When a small work boat runs onto the bank, its battery tries to carry on forwards. One of these stands at each end of the battery and stops it. Heights are from the tray's floor, distances from the battery's end face.
- Battery: 1.65 kg, 80 mm wide, 76 mm high, flat ends, soft plastic wrap; allow for 10 g.
- Straps hold it down and sideways; this part takes only the push along the boat.
- Tray: 1.5 mm aluminium, with two M3 nuts fixed in it at 15.5 mm from the battery, 24 mm apart across the boat.
- Within 25 mm of the centreline, the battery's plug and lead stay above 46 mm and other equipment begins 30 mm from the battery; in front, the tray ends at 25 mm.
- Damp air. 400 a year.

At 10 g the battery pushes with 1.65 × 100 = 165 N. A simple angle resists that, so I cut a blank from 3 mm 5052-H32 and fold it once.

The upright is 40 mm wide and 20 mm high. That is a broad flat face for the soft wrap, and it stays far below the plug. If the battery bears only on its top edge, where the flat ends at 19 mm, the 17.5 mm lever gives about 2,890 N mm at the fold, or 48 MPa over the 40 x 3 mm section, well within the sheet's strength.

The foot is 22 mm long and points away from the battery. The chock would tip over the foot's far edge, 7 mm beyond the screws, so each screw holds about 220 N in that worst case. A shorter foot would raise that quickly. The upright stands 0.5 mm off the battery, so packs of slightly different length still drop in.

The upright's top and side edges have a 1 mm radius on the battery's side. The wrap slides down past them, and in the worst case above the battery leans on the top one with 165 N; a sharp edge could cut through to the cells. They are rounded on the flat blank, so the side ones run on round the fold and under the foot.

CAD program (CadQuery, mm):

```python
"""Battery chock. Stops the battery fore and aft when the boat runs onto the bank.

x runs away from the battery and starts at the upright's face, 0.5 mm off the battery's end; z = 0 is the tray's floor."""

import cadquery as cq

DOUBLER = 3  # sheet thickness
CLEAR = {3: 3.4, 4: 4.5, 5: 5.5, 8: 8.5}
CHOCK = (22, 40, 20)
CHOCK_HOLES = [(15, -12), (15, 12)]
WRAP_EDGE = 1  # radius of the edges that the battery's soft wrap can touch

length, width, height = CHOCK
bend = 2 * DOUBLER  # outside radius; bends have an inside radius of one thickness

# The section of the folded sheet
chock = (
    cq.Workplane("XZ")
    .moveTo(0, height)
    .lineTo(0, bend)
    .tangentArcPoint((bend, 0), relative=False)
    .lineTo(length, 0)
    .lineTo(length, DOUBLER)
    .lineTo(bend, DOUBLER)
    .tangentArcPoint((DOUBLER, bend), relative=False)
    .lineTo(DOUBLER, height)
    .close()
    .extrude(width / 2, both=True)
)

chock = (
    chock.copyWorkplane(cq.Workplane("XY", origin=(0, 0, DOUBLER)))
    .pushPoints(CHOCK_HOLES)
    .hole(CLEAR[3], DOUBLER)
)

# Top and sides of the upright's face; the sides' radius runs on round the fold and under the foot
chock = chock.faces("<X").edges("not <Z").fillet(WRAP_EDGE)

result = chock
```
